A power module is pushed blind into its bay, and this plug must find the host's socket. Origin: middle of the plug's screw line, on the board's top; x across, y toward the host, z up, in mm.

- Mating face at y 18.8; contacts centred at z 5.45. The bay lets the module sit 0.4 off centre each way.
- Power blades at x -26 (earth), -18.5, -11, 8, 14, 20 and 26: 7 A mains, and 10 A output on two pairs.
- Twelve signal pins round x 0, at 2.54 pitch, three across and four high.
- Earth makes first, then power; the enable pin makes last and parts first.
- Board: 73 wide and 1.6 thick, ends at y 7.5, with 1.2 holes for the tails. Standoffs for M3 screws at x ±32.5, y 0.
- Mating or pulling force up to 150 N must not load the solder.
- Flame class V-0; 20,000 a year.

Blind mating needs a lead-in larger than the 0.4 mm error. The plug's mouth has a 1.2 mm chamfer all round, so the socket slides in and centres itself. It is a bought right-angle plug in V-0 glass-filled PBT.

Contact lengths set the order. The earth blade ends 1.5 mm inside the mouth, the power blades 3.5 mm, the signals 4.5 mm and the enable pin 6 mm. On withdrawal, enable opens 2.5 mm before power.

Each blade is 7 x 1.6 mm and has three tails in the board. Two blades share each output pole, so each carries 5 A.

Ears 3 mm thick take an M3 screw on each side. They lead the 150 N into the standoffs and spare the solder. The body in front is 74 mm wide, starts 0.5 mm beyond the board's end and drops 1.7 mm below its top face.

CAD program (FreeCAD, mm):

```python
"""Connector. Right-angle plug with two screw ears: 7 blades and 12 signal pins in a funnel. Earth is longest, enable shortest."""

import FreeCAD as App
import Part
from FreeCAD import Vector

LENGTH = 252.8
CASE_L = 187
CASE_Y = 56  # where the housing meets the steel case
CLEAR_M3 = 3.4
BOARD_T = 1.6
BOARD_X = 36.5
LEAD_D = 1
LEAD_OUT = 1.4
PLUG_W, PLUG_H, PLUG_DROP, PLUG_Y, PLUG_NECK, PLUG_EAR = 74, 12.6, 1.7, 178, 58, 3  # blind-mate power and signal plug
MOUNT_X = 32.5
BLADE_XS = (-26, -18.5, -11, 8, 14, 20, 26)  # earth, neutral, live, 2 x return, 2 x 54.8 V
BLADE_TAILS, SIGNAL_PITCH = (-2.54, 0, 2.54), 2.54
SIGNAL_PINS = [(SIGNAL_PITCH * i, SIGNAL_PITCH * (j - 1.5)) for i in (-1, 0, 1) for j in range(4)]
PLUG_PINS = [(x, y) for x in BLADE_XS for y in BLADE_TAILS] + SIGNAL_PINS


def block(xs, ys, zs):
    """A box between two values on each axis."""
    size = [b - a for a, b in (xs, ys, zs)]
    return Part.makeBox(*size, Vector(xs[0], ys[0], zs[0]))


def span(middle, size):
    return middle - size / 2, middle + size / 2


def leads(pins, top, diameter=LEAD_D):
    bottom = -(BOARD_T + LEAD_OUT)
    return [Part.makeCylinder(diameter / 2, top - bottom, Vector(x, y, bottom)) for x, y in pins]


mouth, edge, middle = LENGTH - CASE_Y - PLUG_Y, CASE_L - 1 - PLUG_Y, (PLUG_H - PLUG_DROP) / 2

plug = block(span(0, PLUG_W), (edge, mouth), (-PLUG_DROP, PLUG_H))
for width, height in ((PLUG_NECK, PLUG_H), (2 * BOARD_X, PLUG_EAR)):
    plug = plug.fuse(block(span(0, width), (-5.5, edge), (0, height)))
for x in (-MOUNT_X, MOUNT_X):
    plug = plug.cut(Part.makeCylinder(CLEAR_M3 / 2, PLUG_EAR, Vector(x, 0, 0)))
plug = plug.cut(block(span(0, PLUG_W - 4), (edge + 1, mouth), span(middle, PLUG_H + PLUG_DROP - 3.6)))
plug = plug.removeSplitter()

# funnel around the inner rim of the mouth
rim = [
    e
    for e in plug.Edges
    if e.BoundBox.YMin > mouth - 0.1
    and abs(e.CenterOfMass.x) < PLUG_W / 2 - 1
    and -PLUG_DROP + 1 < e.CenterOfMass.z < PLUG_H - 1
]
plug = plug.makeChamfer(1.2, rim)
plug = plug.cut(block(span(0, PLUG_W), (mouth - 1.2, mouth), span(8, 1.5)))

contacts = []
for x in BLADE_XS:
    tip = mouth - (1.5 if x == BLADE_XS[0] else 3.5)
    contacts.append(block(span(x, 1.6), (edge, tip), span(middle, 7)))
for i, (x, z) in enumerate(SIGNAL_PINS):
    tip = mouth - (6 if i == 8 else 4.5)
    contacts.append(block(span(x, 0.64), (edge, tip), span(middle + z, 0.64)))
plug = plug.multiFuse(contacts + leads(PLUG_PINS, 1)).removeSplitter()

result = plug
Part.show(result)
```
